Under a robot arm's shoulder hang a motor, plugs and a hose joint that need a removable cover. Levels are below the shoulder's datum plane; the angle 0° points to the lift column.

- Motor: 78 mm diameter, down to 54 mm. Plugs and cable loops reach 96 mm.
- A fixed cover ring ends at 31 mm, with an outer radius of 52.5 mm and a flat side 77 mm toward the column. Two tabs reach down inside, at 130° and 230°, with pilot holes for 2.2 mm tapping screws at 40 mm; their faces are at 48 mm radius.
- A bracket 20 mm wide enters from the column side; its foot is at 69 mm.
- The column's face is 85 mm from the axis. The arm rides on a lift with 900 mm of travel; at its lowest point a box lid lies 110 mm below the datum.
- It must come off downward without disturbing the arm, for access to the plugs.
- Sun, spray, condensation. No load but handling. 72 a year.

At 72 a year a mould of this depth wouldn't pay, so the cover is printed, in ASA because it lives in sun and spray. It prints floor down; above the bevelled foot its walls lean outward only slightly. The foot's lowest 3 mm lean out by more than 60° from upright, so they are printed on support.

The floor's underside is at 105 mm. That leaves 6.6 mm under the plugs and, with the lift at its lowest, 5 mm over the box lid. The 2.4 mm wall follows the ring above it, from 51.5 mm radius at the rim, 1 mm inside the ring's edge, to 47.5 mm near the floor.

A slot 21 mm wide runs from the rim down to just below the bracket's foot. Being open at the top, it lets the cup drop straight off past the bracket. The rim clears the plugs only after 65 mm, so the lift is first raised 100 mm from its lowest point and switched off; its brake then holds it. Two small screws hold the cup, each on a flat seat sunk into the round wall. A 3 mm hole in the floor drains condensation.

The part in CadQuery (millimetres):

```python
"""Pod cup."""

import cadquery as cq

SKIN = 2.4
SHOULDER_Z = 840
POD_TAIL = 77
POD_CUP = [(-105, 39, 15, 66), (-102, 44.5, 19, 72), (-95, 47.5, 21, 75), (-31, 51.5, 24, POD_TAIL)]
CUP_SCREW_ANGLES, CUP_SCREW_Z, CUP_SEAT = (130, 230), -40, 50.3
BLADE_W = 20
BLADE_FOOT = 771


def shield(z, r, half, tail):
    """A half round about the origin that runs on along +x to the half width at its tail."""
    return (
        cq.Workplane("XY", origin=(0, 0, z))
        .moveTo(0, r)
        .threePointArc((-r, 0), (0, -r))
        .lineTo(tail, -half)
        .lineTo(tail, half)
        .close()
        .val()
    )


def pod_body(rows, wall=0):
    """One tier of the pod; with wall, its room, which is open but for the floor."""
    ends = {rows[0][0]: wall, rows[-1][0]: wall / 10}
    sections = [
        shield(z + ends.get(z, wall / 2), r - wall, half - wall, tail - wall)
        for z, r, half, tail in rows
    ]
    return cq.Workplane(obj=cq.Solid.makeLoft(sections, True))


def radial(d, radii, z, angle):
    return (
        cq.Workplane("YZ", origin=(radii[0], 0, z))
        .circle(d / 2)
        .extrude(radii[1] - radii[0])
        .rotate((0, 0, 0), (0, 0, 1), angle)
    )


def blade_gap(foot):
    return cq.Workplane("XY", origin=(POD_TAIL - 8, 0, foot)).box(
        9, BLADE_W + 1, -foot, centered=(False, True, False)
    )


cup = pod_body(POD_CUP).cut(pod_body(POD_CUP, SKIN))
cup = cup.cut(blade_gap(BLADE_FOOT - SHOULDER_Z - 0.5))
for angle in CUP_SCREW_ANGLES:
    cup = cup.cut(radial(2.6, (45, 55), CUP_SCREW_Z, angle))
    cup = cup.cut(radial(5.5, (CUP_SEAT, 55), CUP_SCREW_Z, angle))

# drain
drain = (
    cq.Workplane("XY", origin=(45, 0, POD_CUP[0][0]))
    .circle(3 / 2)
    .extrude(POD_CUP[2][0] - POD_CUP[0][0])
)
cup = cup.cut(drain)

result = cup
```
